One person opens out a spraying drone in the field, with wet gloves and no tools. This part locks each arm's hinge straight, and stays on the arm when it folds.

Along the arm from the hinge's meeting plane, minus toward the hub:
- hub-side half: 49.4 mm across from the plane back to a shoulder at -21, then 44 mm, with a 45.5 mm band from -78 to -102 that the part must pass over when fitted;
- an O-ring, 50.2 mm across, round that half at -17;
- rivet heads on the band from -81.8, which may stop the part;
- outer half: 49.4 mm across from the plane to the thread's lead-in at 8.7, male M52 x 1.5 thread from 10 to 16, and a flange at 18.5;
- to fold, everything outward of -25 must be bare.

A gust bends the joint with 61 N m. Chemicals, grit, daily washing. 6,000 a year.

The two halves have to be pulled together, so this is a union nut: a lip behind the shoulder, a thread at the other end. It is turned from 6061-T6 tube.

The lip is 5 mm thick with a 45.7 mm bore. That passes the 45.5 mm band, yet catches the shoulder. The M52 x 1.5 thread is 8 mm long and engages 6 mm, four threads. A gust pulls one side with about 61 N m / 0.05 m = 1.2 kN, which is little for this section.

At 44 mm long, the sleeve drawn back to the rivet heads ends at -37.8, clear of the hinge. The 49.5 mm bore squeezes the O-ring, whose drag keeps the nut from shaking loose.

Twelve flutes, 1.5 mm deep and 30 mm long, give a wet glove its grip and leave 2.75 mm of wall. Anodising stands the chemicals. It covers the thread too, which is cut with room for the film, as bare aluminium would corrode and gall there. Lip and thread are greased.

CAD program (FreeCAD, mm):

```python
"""Lock sleeve. A union nut: its lip bears on the hub-side half's shoulder, and its thread draws the end faces of the two halves tight together. Lip and thread are greased.
z runs outward along the arm from the lip's end, which lies at -26 from the meeting plane when the hinge is locked."""

import FreeCAD as App
import Part
from FreeCAD import Vector

NOSE_D = 49.4
BAND_D = 45.5
LOCK_THREAD = 52
LOCK_PITCH = 1.5
SLEEVE_D, SLEEVE_L = 58, 44
SLEEVE_LIP, SLEEVE_THREAD, SLEEVE_RELIEF = 5, 8, 3
FLUTES, FLUTE_D, FLUTE_DEEP, FLUTE_L = 12, 12, 1.5, 30


def outline(points):
    """A closed figure in the XZ plane, half the section of a round piece."""
    corners = [Vector(x, 0, z) for x, z in points]
    return Part.Face(Part.makePolygon(corners + corners[:1]))


SLEEVE_BORE, LIP_BORE, LOCK_MINOR, THREAD_END = NOSE_D + 0.1, BAND_D + 0.2, LOCK_THREAD - 1.082 * LOCK_PITCH, SLEEVE_L - SLEEVE_THREAD
SLEEVE_MOUTH = [(LOCK_THREAD / 2, SLEEVE_L), (LOCK_THREAD / 2, THREAD_END), (LOCK_THREAD / 2 + 0.2, THREAD_END), (LOCK_THREAD / 2 + 0.2, THREAD_END - SLEEVE_RELIEF)]
SLEEVE_INSIDE = [(LOCK_MINOR / 2, THREAD_END - SLEEVE_RELIEF), (SLEEVE_BORE / 2, THREAD_END - SLEEVE_RELIEF - 1.2), (SLEEVE_BORE / 2, SLEEVE_LIP), (LIP_BORE / 2, SLEEVE_LIP), (LIP_BORE / 2, 0)]

sleeve = outline([(SLEEVE_D / 2 - 2, 0), (SLEEVE_D / 2, 2), (SLEEVE_D / 2, SLEEVE_L - 0.5), (SLEEVE_D / 2 - 0.5, SLEEVE_L)] + SLEEVE_MOUTH + SLEEVE_INSIDE).revolve(Vector(0, 0, 0), Vector(0, 0, 1), 360)
flute = Part.makeCylinder(FLUTE_D / 2, FLUTE_L, Vector(SLEEVE_D / 2 + FLUTE_D / 2 - FLUTE_DEEP, 0, 0))
sleeve = sleeve.cut([flute.rotated(Vector(0, 0, 0), Vector(0, 0, 1), i * 360 / FLUTES) for i in range(FLUTES)])

result = sleeve
Part.show(result)
```
